Two water tanks stand side by side in a cleaning robot, and this part carries them between the front and rear bulkheads. Each holds 34 litres and weighs about 5 kg; both may be full.

Datum: centre of the shelf's top face; x to the left, y to the rear.
- Tanks: 310 × 416 mm, centred at x ±158.
- Below each tank is a sump 86 mm across and 8 mm deep, with pipework under it: at (98, 120) and (−218, 120).
- Bulkheads: inner faces at y ±247, with M5 screws at x −250, 0 and 250, 24 mm down. Their side flanges leave 724 mm of width.
- Tank strap: M5 screws from above at (±329, −100).

Expect spilt water. The shelf goes in from the rear once the front bulkhead stands. Build rate: 300 a year.

This is a sheet tray turned upside down: 700 × 494 mm of 5052 aluminium, 3.04 mm thick, with 36 mm flanges bent down on all four sides. Spilt water does not rust it, so it needs no coating. Laser and press brake suit 300 a year without tooling.

Front and rear flanges take the six bulkhead screws, and the side flanges stiffen the free edges. Pressed-in nuts mean that every screw goes in from one side. The flanges stop 10 mm short of the ends, so the corners need no welding.

Two 98 mm holes clear the sumps by 6 mm all round. Both full tanks weigh about 770 N. Counting the sheet alone, the section through these holes sees 42 N m and 54 MPa, against a yield of about 190. Sag is the weak point: the sheet alone would give about 12 mm in the middle. The side flanges and the stiff tank floors reduce that, by how much has to be tested with both tanks full.

CAD program (CadQuery, mm):

```python
"""Tank shelf."""

import cadquery as cq

T30 = 3.04
BEND_R = {T30: 4}
CLINCH = {3: 4.2, 4: 5.4, 5: 6.4, 6: 8.7}
BULK_Y = 250
SHELF_Z, SHELF_X, SHELF_FLANGE, SHELF_SCREW_X, SHELF_SCREW_Z = 493, 350, 36, (-250, 0, 250), 469
TANK_X = 158
STRAP_Y = -100
STRAP_SCREW_X = 329
SUMP = (-60, 120)
SUMP_D = 70
SUMP_H = 8


def holes(plane, points, diameter, reach=12):
    """Cutters along the plane's normal, reaching so far to both sides."""
    return cq.Workplane(plane).pushPoints(points).circle(diameter / 2).extrude(reach, both=True)


def channel(plane, half, rim, thickness, reach):
    """A U channel by its outside: the web at 0, the legs going down to rim."""
    bend = half - BEND_R[thickness] - thickness
    drop = bend - half
    return (
        cq.Workplane(plane)
        .moveTo(-half, rim)
        .lineTo(-half, drop)
        .tangentArcPoint((-bend, 0), relative=False)
        .lineTo(bend, 0)
        .tangentArcPoint((half, drop), relative=False)
        .lineTo(half, rim)
        .lineTo(half - thickness, rim)
        .lineTo(half - thickness, drop)
        .tangentArcPoint((bend, -thickness), relative=False)
        .lineTo(-bend, -thickness)
        .tangentArcPoint((-half + thickness, drop), relative=False)
        .lineTo(-half + thickness, rim)
        .close()
        .extrude(reach, both=True)
    )


SHELF_SCREWS = [(x, SHELF_SCREW_Z) for x in SHELF_SCREW_X]


def make_tank_shelf():
    half = BULK_Y - T30
    shelf = channel("YZ", half, -SHELF_FLANGE, T30, SHELF_X - 10)
    shelf = shelf.union(channel("XZ", SHELF_X, -SHELF_FLANGE, T30, half - 10))
    sumps = [(SUMP[0] + x, SUMP[1]) for x in (TANK_X, -TANK_X)]
    straps = [(x, STRAP_Y) for x in (STRAP_SCREW_X, -STRAP_SCREW_X)]
    screws = [(x, z - SHELF_Z) for x, z in SHELF_SCREWS]
    return (
        shelf
        .cut(holes("XY", sumps, SUMP_D + 2 * SUMP_H + 12, 5))
        .cut(holes("XY", straps, CLINCH[5], 5))
        .cut(holes("XZ", screws, CLINCH[5], BULK_Y))
    )


result = make_tank_shelf()
```
